- Joins a small servo, a bearing and the end of a robot's forearm at a roll joint.
- All heights from the servo's front face, z = 0, on the output axis; mm.
- Servo: M2 threads at (11.5, ±7.5), 20 mm horn up to z = 5, stall 1.0 N m.
- Bearing: 25 x 37 x 7, from z = 8.5 to 15.5.
- A flat three-wire lead, 3.3 high, spirals between servo and bearing over ±170° and enters at 120°.
- Forearm: bore 42.4, end face at z = 6. Screw pilots at radius 23.5 on the diagonals, and a 4.2 keyway at 210° on the same radius.
- A 4 mm pin there ends the joint's travel; it must reach from z = 1.5 to 15.5 and bear 43 N.
- The next link's rim, 54 inside, turns round this end.
- Bending about 0.35 N m; 300 needed yearly.

One turned piece of 6061 keeps the bearing on the servo's axis. It is a 42 mm cup with a 2 mm floor. Its seat is 37.03 mm, into which the thin ring is bonded, not pressed.

Under the seat a 1.2 mm lip and a 39 mm chamber leave 5.3 mm of height for the lead, which comes in by a 5 mm slot. The horn turns in a 21 mm hole. Two countersunk screws, 15 mm apart, hold the servo without play and carry 1.0 / 0.015 = 67 N each at stall.

Here the forearm offers a full end face, so the cup has a round flange, 53 mm across and 2 mm thick. It rests on that face and clears the turning rim. Four screws pass it.

A 4.1 mm hole takes the stop pin, which is bonded in. Its lower end enters the forearm's keyway, so the same pin also sets the carrier's angle.

The part in build123d (millimetres):

```python
"""Forearm carrier."""

import math
from collections import namedtuple
from build123d import *

TAPPING_CLEAR = 2.4
CLEAR = {2: 2.4, 2.5: 2.9, 3: 3.4, 4: 4.5, 5: 5.5}
SUNK_HEAD = {2: 4.48, 2.5: 5.6}  # countersunk screws centre what they hold, and leave it no play
CHAMFER = 0.3
SLIP = 0.03  # thin bearing rings bear no press fit: they slip on, and in aluminium are bonded with a releasable retaining compound
Servo = namedtuple("Servo", "length width height nose socket_x holes idler_face spline")
FOREARM_SERVO = Servo(34, 20, 29, 9.5, 11, [(11.5, -7.5), (11.5, 7.5)], None, 5.9)
Bearing = namedtuple("Bearing", "bore outside width ball count")
FOREARM_BEARING = Bearing(25, 37, 7, 3, 18)
SEAT_LIP_T = 1.2
BEARING_RISE = 8.5  # from a servo's front face to its bearing; the lead's spiral lies between them
Carrier = namedtuple("Carrier", "servo bearing rise outside flange floor centre lip room lead_at proud", defaults=[0])
FOREARM_CARRIER = Carrier(FOREARM_SERVO, FOREARM_BEARING, BEARING_RISE, 42, (53, 6, 8), 2, 21, 34.4, 39, 120)
LEAD_SLOT_W = 5
COLLAR_RADIUS = 23.5
COLLAR_ANGLES = (225, 315, 45, 135)
STOP_PIN_DRILL = 4.1
J5_STOP_AT = 30
HERE = Location()
CUT = Mode.SUBTRACT


def circle(d, angles=(0, 90, 180, 270)):
    return [(d / 2 * math.cos(math.radians(a)), d / 2 * math.sin(math.radians(a))) for a in angles]


def down(frame, places, z):
    """Screws that go in along -z."""
    return [frame * Pos(x, y, z) for x, y in places]


def rods(d, z0, z1, places=((0, 0),), mode=Mode.ADD, frame=HERE):
    """Cylinders along z at places (x, y)."""
    with Locations(*[frame * Pos(x, y, (z0 + z1) / 2) for x, y in places]):
        Cylinder(d / 2, abs(z1 - z0), mode=mode)


def turned(profile, mode=Mode.ADD):
    """A body of revolution about z from corners (diameter, z)."""
    with BuildSketch(Plane.XZ) as half:
        Polygon(*[(d / 2, z) for d, z in profile], align=None)
    revolve(half.sketch, Axis.Z, mode=mode)


def radial_slot(width, radii, z, angle):
    """Cuts a round-ended slot whose ends' centres lie at two radii."""
    with BuildSketch(Plane(Rot(0, 0, angle) * Pos(sum(radii) / 2, 0, z[0]))) as outline:
        SlotCenterToCenter(radii[1] - radii[0], width)
    extrude(outline.sketch, z[1] - z[0], mode=CUT)


def sunk_holes(size, seats, depth, play=0):
    """Cuts countersunk holes, and the room over their heads."""
    with Locations(*[seat * Pos(0, 0, play) for seat in seats]):
        CounterSinkHole(CLEAR[size] / 2, SUNK_HEAD[size] / 2 + play, depth, 90)


def carrier_height(carrier):
    return carrier.rise + carrier.bearing.width - carrier.proud


def carrier_bore(carrier):
    """Corners (diameter, z) from the bearing's end to the servo's."""
    ring, top = carrier.bearing.outside, carrier_height(carrier)
    return [(ring + 2 * CHAMFER, top), (ring + SLIP, top - CHAMFER), (ring + SLIP, carrier.rise), (carrier.lip, carrier.rise), (carrier.lip, carrier.floor),
            (carrier.centre, carrier.floor), (carrier.centre, 0)]


def lead_radius(carrier):
    """Where the lead comes up through a carrier's floor."""
    return (carrier.room - LEAD_SLOT_W) / 2


def roll_carrier(carrier):
    """A cup with the servo screwed under its floor and the bearing in its mouth"""
    top = carrier_height(carrier)
    with BuildPart() as cup:
        turned([*carrier_bore(carrier), (carrier.outside, 0), (carrier.outside, top - CHAMFER), (carrier.outside - 2 * CHAMFER, top)])
        rods(carrier.room, carrier.floor, carrier.rise - SEAT_LIP_T, mode=CUT)
        sunk_holes(2, down(HERE, carrier.servo.holes[:2], carrier.floor), carrier.floor)
        if carrier.lead_at:
            radial_slot(LEAD_SLOT_W, (0, lead_radius(carrier)), (0, carrier.floor), carrier.lead_at)
    return cup.part


COLLAR_SCREWS, COLLAR_PIN_AT = circle(2 * COLLAR_RADIUS, COLLAR_ANGLES), circle(2 * COLLAR_RADIUS, [J5_STOP_AT + 180])

d, low, high = FOREARM_CARRIER.flange
with BuildPart() as carrier:
    add(roll_carrier(FOREARM_CARRIER))
    turned([(FOREARM_CARRIER.outside, low), (d, low), (d, high), (FOREARM_CARRIER.outside, high)])
    rods(TAPPING_CLEAR, low, high, COLLAR_SCREWS, CUT)
    rods(STOP_PIN_DRILL, low, high, COLLAR_PIN_AT, CUT)  # the stop pin also clocks the carrier in the forearm

result = carrier.part
```
